This arm links a robot's drive wheel to a rear castor and swings 5° each way. Datum: the axle's centre; distances run rearward and up.

- Axle end: 16 mm round, flats 14 mm apart above and below, clamped from beneath by a 30 × 46 mm steel plate with M6 clearance holes at ±8.5 across, ±15.5 along.
- Pivot: 95 back, 17.5 down. Two flanged bushes, 18 mm outside, 11 mm long plus a 1 mm flange, between faces 32.2 mm apart; 0.2 mm float.
- Castor plate: rests on the tail at 8 up, M6 holes at 136 and 156 back, ±8.5 across. Beyond 126 back, the castor's fork sweeps up to 7 below the datum.
- A 16 mm urethane stop, 10.8 mm long, stands on top at 4 back, its tip 25.3 up. The frame is 33.7 up.

Loads: tyre 200 N up, 51 mm outboard of the arm's middle; castor 190 N up at 200 back, 62 mm inboard; motor torque 12 N m. One design for both sides, 200 a year.

One side profile holds the axle, the pivot and the tail, so I mill it from 6061-T6 and anodise it. At 200 a year a casting tool isn't worth its cost. Symmetry across the width makes left and right the same piece.

The width is 30 mm: 32.2 less two flanges and the float. The axle lies in a slot 16.1 mm wide and 13.5 mm deep. The flats are 14 mm apart, so the clamp plate bears on the axle with 0.5 mm still open and grips it.

A keel drops 15 mm below the pivot and leaves 6 mm of metal under the 18 mm bush bore. The tail is only 11.5 mm thick, to pass 3.5 mm above the castor's fork. At its first screws the castor bends it with 190 × 0.064 = 12 N m. Less the two holes, the modulus is about 400 mm³: 31 MPa. The castor's offset adds about 12 MPa of shear.

The urethane stop presses into a 15.5 mm pocket, 6 mm deep.

CAD program (build123d, mm):

```python
"""Wheel carrier. The origin lies on the floor, 82.5 below the axle's centre; y runs rearward and z up."""

import math
from build123d import *

LEAD_IN = 0.4
TAP_ROOM = 4
CASTOR_H = 90.5
PIVOT_Y = 95
PIVOT_Z = 65
CARRIER_W = 30
CARRIER_TOP = 103
CARRIER_NOSE = 23
KEEL, KEEL_FROM, KEEL_TO = 15, 65, 122  # round the pivot
TAIL_Y, TAIL_SLOPE, TAIL_UNDER = (125, 182), 20, 79  # the castor's fork swivels under the tail
SCREW_X, THREAD = 8.5, 14  # M6 holes: offset from the middle, and depth of thread for the clamp plate's screws
CAP_GAP = 0.5
CAP_SCREW_Y = 15.5
ROCKER_SCREW_Y = (136, 156)
BUSH_D = 18
BUFFER_HOLE_D = 15.5
BUMP_SEAT = 6
BUMP_Y = 4
WHEEL_D = 165
CLAMP_D = 16
AXLE_AF = 14
AXLE_Z = WHEEL_D / 2
CARRIER_UNDER = AXLE_Z - AXLE_AF / 2 + CAP_GAP
CRADLE_W, CRADLE_Z, CRADLE_R = CLAMP_D + 0.1, AXLE_Z + AXLE_AF / 2, 4
UP = (Align.CENTER, Align.CENTER, Align.MIN)
CUT = Mode.SUBTRACT


def both(x, y):
    return [(x, y), (-x, y)]


def four(x, y, about=(0, 0)):
    return [(about[0] + i * x, about[1] + j * y) for j in (-1, 1) for i in (1, -1)]


def rounds(d, z, at=((0, 0),), mode=Mode.ADD):
    """Upright cylinders between two heights."""
    with Locations(*[(x, y, min(z)) for x, y in at]):
        Cylinder(d / 2, abs(z[1] - z[0]), align=UP, mode=mode)


def near(vertices, points, within=0.5):
    return [v for v in vertices if any(math.dist((v.X, v.Y), p) < within for p in points)]


def outline(points, plane=Plane.XY):
    """A sketch through corners (u, v) or (u, v, radius)."""
    with BuildSketch(plane) as sketch:
        with BuildLine():
            Polyline(*[p[:2] for p in points], close=True)
        make_face()
        for p in points:
            if len(p) > 2:
                fillet(near(sketch.vertices(), [p[:2]], 0.01), p[2])
    return sketch.sketch


CAP_SCREWS = four(SCREW_X, CAP_SCREW_Y)
TAIL_SCREWS = [p for y in ROCKER_SCREW_Y for p in both(SCREW_X, y)]


def carrier_side():
    """Corners (y, z), without the axle's cradle."""
    under, keel, (step, end) = CARRIER_UNDER, PIVOT_Z - KEEL, TAIL_Y
    return [(-CARRIER_NOSE, under, 1), (KEEL_FROM, under, 10), (PIVOT_Y - KEEL, keel, 12), (PIVOT_Y + KEEL, keel, 12), (KEEL_TO, TAIL_UNDER, 10), (end, TAIL_UNDER, 3), (end, CASTOR_H, 1),
            (step, CASTOR_H, 10), (step - TAIL_SLOPE, CARRIER_TOP, 10), (-CARRIER_NOSE, CARRIER_TOP, 4)]


def cradle_side(mouth):
    w = CRADLE_W / 2
    return [(-w, mouth), (-w, CRADLE_Z, CRADLE_R), (w, CRADLE_Z, CRADLE_R), (w, mouth)]


w = CARRIER_W / 2
with BuildPart() as carrier:
    extrude(outline(carrier_side(), Plane.YZ), w, both=True)
    extrude(outline(cradle_side(CARRIER_UNDER), Plane.YZ), w, both=True, mode=CUT)
    with Locations(*[Pos(s * w, PIVOT_Y, PIVOT_Z) * Rot(0, s * 90, 0) for s in (1, -1)]):
        CounterSinkHole(BUSH_D / 2, BUSH_D / 2 + LEAD_IN, CARRIER_W, 90)  # H7
    rounds(6, (CARRIER_UNDER, CARRIER_UNDER + THREAD), CAP_SCREWS, CUT)
    rounds(5, (CARRIER_UNDER, CARRIER_UNDER + THREAD + TAP_ROOM), CAP_SCREWS, CUT)
    rounds(6, (TAIL_UNDER, CASTOR_H), TAIL_SCREWS, CUT)
    rounds(BUFFER_HOLE_D, (CARRIER_TOP - BUMP_SEAT, CARRIER_TOP), [(0, BUMP_Y)], CUT)

result = carrier.part
```
